- Carries a drone's battery on top of its plastic tank.
- Datum: centre of the tank's deck, x to the nose.
- Battery: 4.4 kg, 200 x 120 mm, flat-bottomed, changed after every flight. Three straps up to 30 mm wide hold it and pass beneath the plate.
- The deck is flat from x = -123 to 130 and 168 mm wide. Four spacers, 2 mm high, stand on it at the inserts.
- M3 inserts at (106, ±64) and (-113, ±12). The distance between any two strays by up to 0.8 mm plus 0.8%.
- A stop block, 14 x 40 mm, sits on the plate at x = -113 and shares the rear screws.
- The battery may be slid across the front screws as it is changed.
- Load: 130 N down in a hard landing.
- Spilt pesticide must run off. 3,000 a year.

A flat part with many slots is quick work for a laser, and it needs no tool. I take 2.5 mm 5052-H32, which resists fertiliser well, and anodise it.

The main area is 210 x 146 mm, with a narrower tab at the rear for the stop block. Three pairs of 32 x 3 mm slots at y = ±66 let the straps run close beside the battery and through the 2 mm gap below. The laser leaves sharp edges, which would chafe through the straps and let the battery go. So before the plate is anodised, a small rounding cutter follows the rims of all six slots, above and below, and gives them a radius of 0.5 mm.

The straying inserts shape the screw holes. The front pair may be wrong by 1.8 mm over 128 mm, so each front hole is a slot across the plate with 2 mm of travel. These two also fix the plate lengthwise. The rear holes are 9 x 4.5 mm slots along x, since front to rear can stray by 2.7 mm. The front slots are countersunk to 6.8 mm, so the heads lie flush and cannot catch the battery. The laser cannot cut these countersinks, so a 90 degree cutter mills them along the slots afterwards.

Eighteen slanted slots, 52 x 5 mm, drain spills and save about 30 g. They leave a solid strip down the middle.

The part in CadQuery (millimetres):

```python
"""Battery plate. Its underside is at z = 0, which lies 2 mm above the tank's deck."""

import cadquery as cq

M3_CLEAR, M4_CLEAR = 3.4, 4.5
M3_SINK_D = 6.8
PLATE_X, PLATE_W, PLATE_T, TAB_X, TAB_W = (-97, 113), 146, 2.5, -123, 56
CHEVRONS, CHEVRON_PITCH, CHEVRON_FIRST, CHEVRON_Y, CHEVRON = 9, 20, 87, 34, (52, 5)
STRAP_SLOTS, STRAP_SLOT_Y, STRAP_SLOT = (-55, 8, 71), 66, (32, 3)
STRAP_RIM_R = 0.5
PLATE_SCREW = (106, 64)
STOP_SCREW = (-113, 12)
PLATE_TRAVEL = 2
PLATE_REAR_SLOT = (9, M4_CLEAR)
PLATE_HOLES = [(x, s * y) for x, y in (PLATE_SCREW, STOP_SCREW) for s in (1, -1)]

rear, front = PLATE_X
side = [(front, PLATE_W / 2), (rear, PLATE_W / 2), (rear, TAB_W / 2 + 10), (TAB_X, TAB_W / 2)]
plate = (
    cq.Workplane("XY")
    .polyline([*side, *[(x, -y) for x, y in reversed(side)]])
    .close()
    .extrude(PLATE_T)
    .edges("|Z")
    .fillet(5)
)
for s in (1, -1):
    plate = (
        plate.pushPoints([(CHEVRON_FIRST - k * CHEVRON_PITCH, s * CHEVRON_Y) for k in range(CHEVRONS)])
        .slot2D(*CHEVRON, angle=s * 45)
        .cutBlind(PLATE_T)
        .pushPoints([(x, s * STRAP_SLOT_Y) for x in STRAP_SLOTS])
        .slot2D(*STRAP_SLOT)
        .cutBlind(PLATE_T)
    )
plate = plate.pushPoints(PLATE_HOLES[2:]).slot2D(*PLATE_REAR_SLOT).cutBlind(PLATE_T)

# the front screws set the plate lengthwise, in countersunk slots across it
plate = (
    plate.pushPoints(PLATE_HOLES[:2])
    .slot2D(PLATE_TRAVEL + M3_CLEAR, M3_CLEAR, angle=90)
    .cutBlind(PLATE_T)
    .faces(">Z")
    .edges()
    .filter(lambda edge: abs(edge.Center().x - PLATE_SCREW[0]) < M3_CLEAR
            and abs(abs(edge.Center().y) - PLATE_SCREW[1]) < M3_CLEAR)
    .chamfer((M3_SINK_D - M3_CLEAR) / 2)
)

# the strap slots, which end short of the front screws, have rounded rims above and below, so that they don't chafe the straps
plate = (
    plate.faces("<Z or >Z")
    .edges()
    .filter(lambda edge: abs(abs(edge.Center().y) - STRAP_SLOT_Y) < STRAP_SLOT[1]
            and edge.Center().x < PLATE_SCREW[0] - M3_SINK_D)
    .fillet(STRAP_RIM_R)
)

result = plate
```
